Design the floor of the sprung equipment pod on a small quadcopter. Datum is the aircraft's centre, nose towards -y.

Four round posts, 3.5 mm across and 16.5 mm long, stand on it at (±7.75, -20.3) and (±21, 8.3). The plate they carry must end up 16 mm above your upper face. M2 screws come from below, through rubber pads 6 mm across that sit exactly under the posts. Battery and video equipment press down with 2 N in all.

Pegs to receive: 1.6 mm across at (±11.2, -20.3) from above, 1.8 mm across at (±17.2, 8.3) from below, each 1.2 mm long. Owners may also bolt electronics to a 25.5 mm square of M2 holes. A video plug, 8 mm wide, is drawn up through the middle. Screws at (±20.6, ±15), with 3.8 mm heads, must stay reachable from above. They sit in rubber lobes 7.4 mm across, which rise 0.4 mm above your lower face. Mass matters; 300 a year.

Each post stands straight over its pad, so the 2 N passes through the floor and hardly bends it. Its real work is to hold the posts in position. A 1.5 mm plate of phenolic laminate does that, routed without tooling.

The posts are 0.5 mm longer than the height wanted, so they stand in seats 0.5 mm deep and 3.6 mm wide. The seats also hold each post in place while its screw is driven, and leave 1 mm of plate under it.

All four peg holes are 1.8 mm: the hard pegs get 0.1 mm of play all round, and the rubber ones fit without any. A large window in the middle passes the plug and saves weight, while the frame round it keeps the 25.5 mm hole square. The outline draws in beside the four outer screws, so that their heads and the key pass. Beside the two rear ones, a plain slanting edge 3.6 mm from their axes would pass the heads too, but it would cut 0.1 mm into the rubber lobes. It would also leave the rear posts' seats a rim of only 0.47 mm, and 0.22 mm at the chamfer, which can chip under the router. So the edge is an arc of 4 mm radius round each rear screw, and keeps at least 2.7 mm from the post's axis. That gives the lobes 0.3 mm of air and the seats a rim of 0.9 mm, or 0.65 mm at the chamfer. The upper edges are chamfered by 0.25 mm.

CAD program (build123d, mm):

```python
"""Pod floor."""

from build123d import *

FRONT_POST, REAR_POST = (7.75, -20.3), (21, 8.3)  # the pod's posts
STACK = 25.5
M2_CLEAR = 2.1
POST_SEAT_D, POST_SEAT = 3.6, 0.5  # the long posts stand in these seats of the pod floor
PLATE_T = 1.5
EDGE_BREAK = 0.25
FLOOR_OUTLINE = [(12.2, -23.3, 3), (16, -15.2, 3), (15.8, -11.2, 2), (20, -9, 3), (24.4, 11, 2.7), (18.3, 11, 4), (13, 20, 3)]  # the 2.7 runs round the rear post, the 4 round the rear screw's lobe
FLOOR_WINDOW = [(7.5, -16.6, 3), (10, -10.4, 2), (15.2, -5, 3), (15.2, 9.4, 1.5), (10.4, 9.8, 2), (8.6, 13.7, 2)]  # its +x half
PILOT = (17.2, REAR_POST[1])
PEG = (11.2, -20.3)
PEG_HOLE = 1.8


def pair(p):
    return [(p[0], p[1]), (-p[0], p[1])]


def four(p):
    return pair(p) + pair((p[0], -p[1]))


def both_sides(half):
    return half + [(-x, y, r) for x, y, r in reversed(half)]


def rounded(corners):
    """A face through corners (x, y, radius)."""
    with BuildSketch(mode=Mode.PRIVATE) as face:
        ring = [c[:2] for c in corners]
        clockwise = sum(a[0] * b[1] - a[1] * b[0] for a, b in zip(ring, ring[1:] + ring[:1])) < 0
        Polygon(*(ring[::-1] if clockwise else ring), align=None)
        for x, y, r in corners:
            if r:
                fillet(face.vertices().sort_by_distance((x, y, 0))[0], r)
    return face.sketch


def top_edges(plate):
    """The edges of the upper face that the chamfer mill breaks: the outline and the windows."""
    face = plate.faces().sort_by(Axis.Z)[-1]
    return [e for w in face.wires() if w.length > 20 for e in w.edges()]


POD_POSTS = pair(FRONT_POST) + pair(REAR_POST)
STACK_HOLES = four((STACK / 2, STACK / 2))

outline, window = rounded(both_sides(FLOOR_OUTLINE)), rounded(both_sides(FLOOR_WINDOW))
with BuildPart() as plate:
    extrude(outline, PLATE_T)
    extrude(window, PLATE_T, mode=Mode.SUBTRACT)
    chamfer(top_edges(plate.part), EDGE_BREAK)
    with Locations(*STACK_HOLES):
        Hole(M2_CLEAR / 2)
    with Locations(*[(*p, PLATE_T) for p in POD_POSTS]):
        CounterBoreHole(M2_CLEAR / 2, POST_SEAT_D / 2, POST_SEAT)
    with Locations(*pair(PEG), *pair(PILOT)):
        Hole(PEG_HOLE / 2)

result = plate.part
```
